A rover's wheel hub is open at its outer end, where a fixed spindle enters it. Sand must be kept from the bearing seal inside. This part stands still on the spindle and guards the opening without adding friction. Distances run outward from the wheel's middle plane.

- Spindle: 96 mm in diameter from 59 to 101 mm, where the leg begins.
- Hub: bore of 118 mm, outside diameter of 132 mm, end face at 76 mm. It turns at up to 2 rpm.
- The hub may run out by a few tenths of a millimetre.
- If a grain jams or the parts touch, this part should wear and not the hub.
- No load except its own weight and stray stones.
- Twelve a year.

A rubbing seal would add drag and wear out in sand, so I make a labyrinth. The ring has two steps. The inner one is 117 mm across and reaches from 70 to 77 mm, which puts it 6 mm inside the hub's bore with 0.5 mm of clearance all round. The outer one, 128 mm across and 7 mm wide, covers the gap and stands 1 mm off the hub's end face. A grain has to turn a corner between two narrow gaps to get in.

Phenolic laminate is softer than a metal hub and won't gall against it if they touch. It turns cleanly, and twelve a year need no mould.

The bore is 96.2 mm, which leaves 0.1 mm all round for adhesive on the spindle. Over 14 mm of length that holds far more than the ring's weight. The outer corner has a 1 mm chamfer.

CAD program (CadQuery, mm):

```python
"""Dust ring. z = 0 is its inner end, 70 mm from the wheel's middle plane, and z runs outward."""

import cadquery as cq

LEAD = 0.5  # lead-in chamfer
HUB_BORE = 118
SPINDLE_D = 96
DUST_D = 128
DUST_W = 14
BOND = 0.2
DUST_RING_SECTION = [
    (SPINDLE_D + BOND, 0), (HUB_BORE - 1, 0), (HUB_BORE - 1, DUST_W / 2), (DUST_D, DUST_W / 2), (DUST_D, DUST_W),
    (SPINDLE_D + BOND, DUST_W)]

result = (
    cq.Workplane("XZ")
    .polyline([(d / 2, z) for d, z in DUST_RING_SECTION])
    .close()
    .revolve(360, (0, 0), (0, 1))
    .faces("<Z").edges().chamfer(LEAD)
    .faces(">Z").edges(cq.selectors.RadiusNthSelector(-1)).chamfer(1)
)
```
